A two-pole main breaker, with 230 V between its poles, must open both when either one trips. This latch holds the first pole closed and also turns the second pole's latch. Datum: the 3 mm shaft it turns on, z = 0 in the first pole's middle.

- It rests on a 2 mm peg at (-6, -1.9) and turns 12° anticlockwise to trip.
- A pawl presses inward on it along a line from (-3.7, 5.9) to (-2.3, 6.7), and must be free after about 7°.
- Either of two things turns it: a collar of 5.2 diameter, centred on z = 0, pushing toward +x from (-6.7, -8.4), or a blade 4 wide about z = 0, pushing from (7.4, -7.1) at 35° above x.
- The moving contact fills z up to 1.5. The cover's boss starts at z = 6.3.
- The second latch lies at z = 29.8 to 31.6 and needs about 2 N at (6.2, -2.3), a radius of 6.6 mm. The walls between have a 3.4 mm slot at that radius.
- A return spring of 0.3 wire winds round the hub and hooks in.
- 3,000 a year.

The link between the poles bridges 230 V, so it must insulate. I mould latch and pin as one piece in glass-filled PBT V0.

The lever is a plate 1.8 thick, from z = 2.8 to 4.6, clear of the moving contact. Its ledge stands under the pawl with 0.8 mm of overlap. At a radius of 7 mm that is 6.6° of turn. A pad and a 1.8 mm peg reach down to z = 1.2, where collar and blade can push them. A shoulder rests on the rocker's peg. The hub is 5.2 across for the spring, with a 1 mm hole beside it for the hook.

The trip pin starts at 2.8 diameter, which leaves 0.3 mm each side in the slot, and tapers with the draft. A 2 mm end is pressed into the second latch. With 2 N there, the root sees 2 x 25 / 2.2 = 23 MPa. Stiffness is the weak spot: a free pin would bend up to 0.6 mm, out of 1.4 mm of travel. The second latch guides its end, but tripping across the poles has to be tested.

CAD program (FreeCAD, mm):

```python
"""Main pin latch."""

import math
import FreeCAD as App
import Part
from FreeCAD import Vector

DRAFT = 0.5
PLAY = 0.1
RIB_T = 1
SHAFT_D = 3
HUB_D = 5.2
LEVER_IN, LEVER_OUT, CONTACT_TOP, LATCH_TOP = 2.8, 4.6, 1.5, 6.2
LEDGE = (-3, 6.3)
LEDGE_ARM = ((-0.8, 2.1), LEDGE, (-4.4, 5.5), (-2.4, 0.6))
REST_PEG = (-6, -1.9)
REST_PEG_D = 2
TRIP_EYE = (6.2, -2.3)
TRIP_ARM_RADII = (2.3, 2)
TRIP_D = 2
TRIP_BODY = 2.8
DRAG_PEG, DRAG_ARM_RADII, DRAG_PEG_D = (8.3, -6.5), (2, 1.2), 1.8
PAD_X, PAD_T, PAD_YS, PAD_END, PAD_ARM_ROOT = -6.4, 1.2, (-9, -7.4), 1.2, ((0.8, -2), (-2.2, -1))
SPRING_REACH = 4.4
POLE = 27
LEAD_IN = 0.4


def polar(radius, angle, centre=(0, 0)):
    return (centre[0] + radius * math.cos(math.radians(angle)), centre[1] + radius * math.sin(math.radians(angle)))


def heading(start, end):
    return math.degrees(math.atan2(end[1] - start[1], end[0] - start[0]))


def lever(wire):
    """A flat part of the lever, at its full thickness."""
    return Part.Face(wire).extrude(Vector(0, 0, LEVER_OUT - LEVER_IN))


def outline(*points):
    corners = [Vector(x, y, LEVER_IN) for x, y in points]
    return Part.makePolygon(corners + corners[:1])


def arm(a, b, radii):
    """Two round ends and the tangents between them."""
    radius_a, radius_b = radii
    spread = math.degrees(math.acos((radius_a - radius_b) / math.dist(a, b)))
    tail = [Vector(*polar(radius_a, heading(a, b) + turn, a), LEVER_IN) for turn in (spread, 180, -spread)]
    head = [Vector(*polar(radius_b, heading(a, b) + turn, b), LEVER_IN) for turn in (-spread, 0, spread)]
    return Part.Wire([
        Part.Arc(*tail).toShape(),
        Part.LineSegment(tail[2], head[0]).toShape(),
        Part.Arc(*head).toShape(),
        Part.LineSegment(head[2], tail[0]).toShape(),
    ])


def drafted(centre, diameter, z0, z1, angle=DRAFT):
    """A round peg with the mould's draft: full size at z0, smaller at z1."""
    height = abs(z1 - z0)
    end_radius = diameter / 2 - height * math.tan(math.radians(angle))
    return Part.makeCone(diameter / 2, end_radius, height, Vector(*centre, z0), Vector(0, 0, z1 - z0))


# Ledge for the pawl, pad for the push pin's collar, peg behind the bimetal, and a shoulder that rests on the rocker's peg
pad_y, shoulder = PAD_YS[0], REST_PEG[1] - REST_PEG_D / 2
pad_arm = outline(*PAD_ARM_ROOT, (REST_PEG[0] + REST_PEG_D, shoulder), (PAD_X, shoulder), (PAD_X, pad_y), (PAD_X + PAD_T, pad_y))
arms = [lever(wire) for wire in (
    outline(*LEDGE_ARM),
    pad_arm,
    arm((0, 0), TRIP_EYE, TRIP_ARM_RADII),
    arm((0, 0), DRAG_PEG, DRAG_ARM_RADII),
)]

# The wedge narrows along its Y, which is then turned to point down
inset = (LEVER_IN - PAD_END) * math.tan(math.radians(DRAFT))
pad = Part.makeWedge(
    PAD_X, -LEVER_IN, PAD_YS[0], PAD_YS[0] + inset, PAD_X + inset,
    PAD_X + PAD_T, -PAD_END, PAD_YS[1], PAD_YS[1] - inset, PAD_X + PAD_T - inset,
).rotated(Vector(0, 0, 0), Vector(1, 0, 0), -90)
drag_peg = drafted(DRAG_PEG, DRAG_PEG_D, LEVER_IN, PAD_END)

ends = (CONTACT_TOP + PLAY, LATCH_TOP)
hubs = [drafted((0, 0), HUB_D, LEVER_OUT, end) for end in ends]
bores = [drafted((0, 0), SHAFT_D + 1.5 * PLAY, LEVER_OUT, end, -DRAFT) for end in ends]

trip_body = drafted(TRIP_EYE, TRIP_BODY, LEVER_OUT, POLE + LEVER_IN)
trip_top = POLE + LEVER_OUT + LEAD_IN
trip_pin = Part.makeCylinder(TRIP_D / 2, trip_top - POLE - LEVER_IN, Vector(*TRIP_EYE, POLE + LEVER_IN))
trip_pin = trip_pin.makeChamfer(LEAD_IN, [e for e in trip_pin.Edges if e.CenterOfMass.z > trip_top - 0.01])

latch = arms[0].multiFuse(arms[1:] + [pad, drag_peg] + hubs + [trip_body, trip_pin]).removeSplitter()
for bore in bores:
    latch = latch.cut(bore)

spring_hole = Part.makeCylinder(
    RIB_T / 2, LEVER_OUT - LEVER_IN, Vector(*polar(SPRING_REACH, heading((0, 0), TRIP_EYE)), LEVER_IN))
latch = latch.cut(spring_hole).removeSplitter()

result = latch
Part.show(result)
```
